- Carries one suspension arm of a tracked robot on the side of its hull; the arm swings 12° on it.
- Hull side: aluminium 6061-T6 plate 12 mm thick, with a 17 H7 hole. An M16 nut, 14.8 high, goes on from inside.
- Measured outward from the hull's face, the arm's hub with its two flanged plain bushes fills 0 to 33 mm. The bushes have a 30 mm bore and flanges of 42.
- An O-ring of 42 x 2.5 lies round each flange and needs a flat face on either side.
- The arm must turn freely, yet not wander along the axis.
- Worst load: 2,400 N on the wheel, which with the spring's push bends the stud with about 240 N·m at the hull's face.
- Mud, water and road salt.
- 240 a year.

The stud is a plain bearing pin, a retaining head and a bolt in one piece, turned from 42CrMo4 and zinc plated.

- The pin is 29.94 in diameter for the 30 mm bushes. It is 33.2 long, which leaves 0.2 of end play over the 33 mm hub.
- The head is 50 across, so that it covers the outer O-ring, which reaches 47. It is only 3 thick, with flats of 46 for a spanner; even there it backs the middle of the O-ring's cord, at 44.5.
- A 16.96 spigot centres the stud in the hull. Behind it a 13 mm relief leads into the M16 thread, which starts 1 mm inside the plate, so the nut clamps fully.
- The pin's shoulder takes the bending. Heeling on its rim, 14.5 mm out, the stud pulls the relief with 240 / 0.0145 = 16.6 kN. That is 125 MPa on 13 mm, but a nut tightened only to this pull would let the rim dig into the aluminium. The shoulder bears on a ring from 17 to 28.9 across, with 431 mm² and a section modulus of 2,096 mm³, and the bending relieves one edge of it by 240,000 / 2,096 = 115 MPa. To keep it shut all round, the nut has to be tightened to at least 115 x 431 = 50 kN. That is 377 MPa on the relief, which quenched and tempered 42CrMo4 bears.
- The plate yields at about 275 MPa. The shoulder's pressed edge puts 115 + 115 = 230 MPa on it, which it bears. The plain nut does not suit it: it bears on a ring from 17 to 22.5 across, with 171 mm², and would dig in with 50,000 / 171 = 292 MPa. It must be changed for an M16 flange nut, whose ring reaches 31.9 across: 572 mm² and 87 MPa. That nut is 16 high and ends flush with the stud.

CAD program (CadQuery, mm):

```python
"""Pivot stud."""

import cadquery as cq

HULL_Y = 200
ARM_Y = HULL_Y + 2
BOSS_L = 29
BUSH_FLANGE = ARM_Y - HULL_Y


def turned(diameter, z0, z1):
    return cq.Workplane("XY", origin=(0, 0, z0)).circle(diameter / 2).extrude(z1 - z0)


STUD_GRIP = BOSS_L + 2 * BUSH_FLANGE + 0.2
STUD_HEAD = 3
STUD_HEAD_D = 50
STUD_FLATS = 46

# through the hull's side, to an M16 nut
shank = (
    turned(16, -28, -11).faces("<Z").edges().chamfer(1.5)
    .union(turned(13, -11, -8))
    .union(turned(16.96, -8, 0).faces("<Z").edges().chamfer(0.5))
)

top = STUD_GRIP + STUD_HEAD
grip = turned(29.94, 0, STUD_GRIP).faces("<Z").edges().chamfer(0.5)
flats = (
    cq.Workplane("XY", origin=(0, 0, STUD_GRIP))
    .rect(2 * STUD_HEAD_D, STUD_FLATS)
    .extrude(STUD_HEAD)
)
head = turned(STUD_HEAD_D, STUD_GRIP, top).faces(">Z").edges().chamfer(0.5).intersect(flats)

result = shank.union(grip).union(head)
```
